Two neighbouring AAA cells in a toy, one with its plus end here and one with its minus end, are joined in series by this contact, which carries up to 1.4 A and a spring force of 4.1 N. It slides into a plastic slot 16.9 mm wide and 0.4 mm thick that rises 7 mm from the tray's floor and must hold it without other parts; the cells' axes are 10.6 mm apart and 5.4 mm above the floor, a plus pip at least 0.8 mm high comes through lips 1.05 mm thick in front of the slot, and a coil spring of 4 mm inner diameter is soldered on at the minus cell, centred 4.5 mm above the floor. Under the inner cell a post fills the lowest 2.1 mm. Round the outer cell the housing's wall curves at a radius of 5.3 mm, about a line 0.1 mm outside the cell's axis, and takes away the slot's lower outer corner. Yearly need: 100,000.

The current and the solder joint ask for metal, and 100,000 a year for a stamping. It is 0.3 mm mild steel strip, nickel plated so that it solders and does not rust.

The lips are 1.05 mm thick and the shortest pip is 0.8 mm, so a flat plate would stay out of reach. A boss 0.6 mm high closes that gap. It stands 0.9 mm below the cell's axis, as the spring does, but its top is 2 mm across and reaches 0.1 mm past the axis, so the pip meets it. The same boss, 3.2 mm across at its foot, centres the 4 mm spring at the other cell, so one shape does both jobs and the plate works at either end of the tray.

The plate is 16.8 mm wide and slides in freely. Above mid height a barb on each edge stands out 0.1 mm, which makes 17.0 mm in a 16.9 mm slot, and bites into the plastic. The lower edge is cut back to 2.1 mm under the inner cell to pass the post. The lower corner at the outer cell is cut off and clears the housing's wall by 0.2 mm; a square one would run 0.9 mm into it. Corners are rounded at 0.3 mm.

The part in FreeCAD (millimetres):

```python
"""Bridge contact."""

import FreeCAD as App
import Part
from FreeCAD import Vector

CELL_PITCH = 10.6
STRIP_T, CONTACT_W, CONTACT_H, CONTACT_RELIEF, CONTACT_CORNER_R = 0.3, 6.3, 6.9, 2.1, 0.3
STUD_Y, STUD_D, STUD_H = 4.5, 2, 0.6  # the boss that the plus pip bears on, and that centres a spring
BARB = [(3.6, 0), (4.8, 0.1), (5.2, 0.1), (5.2, 0)]  # along the plate's edge, and out from it


def strip(corners):
    """A polygon on the XY plane, as thick as the strip."""
    points = [Vector(x, y, 0) for x, y in corners]
    return Part.Face(Part.makePolygon(points + points[:1])).extrude(Vector(0, 0, STRIP_T))


def contact_blank():
    """The corners of the flat plate: x from the outer cell's axis toward the middle, y from the tray's floor.
    The bridge is cut back over the post under the inner cell."""
    edge = CONTACT_W / 2 - 0.05
    far = CELL_PITCH + edge
    return [(-edge, CONTACT_H), (-edge, CONTACT_RELIEF), (-1.5, 0.5), (0.2, 0.5),
            (1, 0), (CELL_PITCH - 4, 0), (CELL_PITCH - 2.8, CONTACT_RELIEF), (far, CONTACT_RELIEF), (far, CONTACT_H)]


def make_bridge_contact():
    """A plate with a boss for each cell, and a barb on each edge that bites into the tray's slot."""
    corners, studs = contact_blank(), [(0, STUD_Y), (CELL_PITCH, STUD_Y)]
    plate = strip(corners)
    upright = [e for e in plate.Edges if e.BoundBox.ZLength > STRIP_T / 2]
    plate = plate.makeFillet(CONTACT_CORNER_R, upright)

    barbs = [strip([(x + way * out, y) for y, out in BARB])
             for (x, _), way in ((corners[0], -1), (corners[-1], 1))]
    plate = plate.multiFuse(barbs).removeSplitter()

    bosses, hollows = [
        [Part.makeCone(STUD_D / 2 + STUD_H, STUD_D / 2, STUD_H, Vector(x, y, z)) for x, y in studs]
        for z in (STRIP_T, 0)
    ]
    plate = plate.multiFuse(bosses).removeSplitter()
    for hollow in hollows:
        plate = plate.cut(hollow)
    return plate.removeSplitter()


result = make_bridge_contact()
Part.show(result)
```
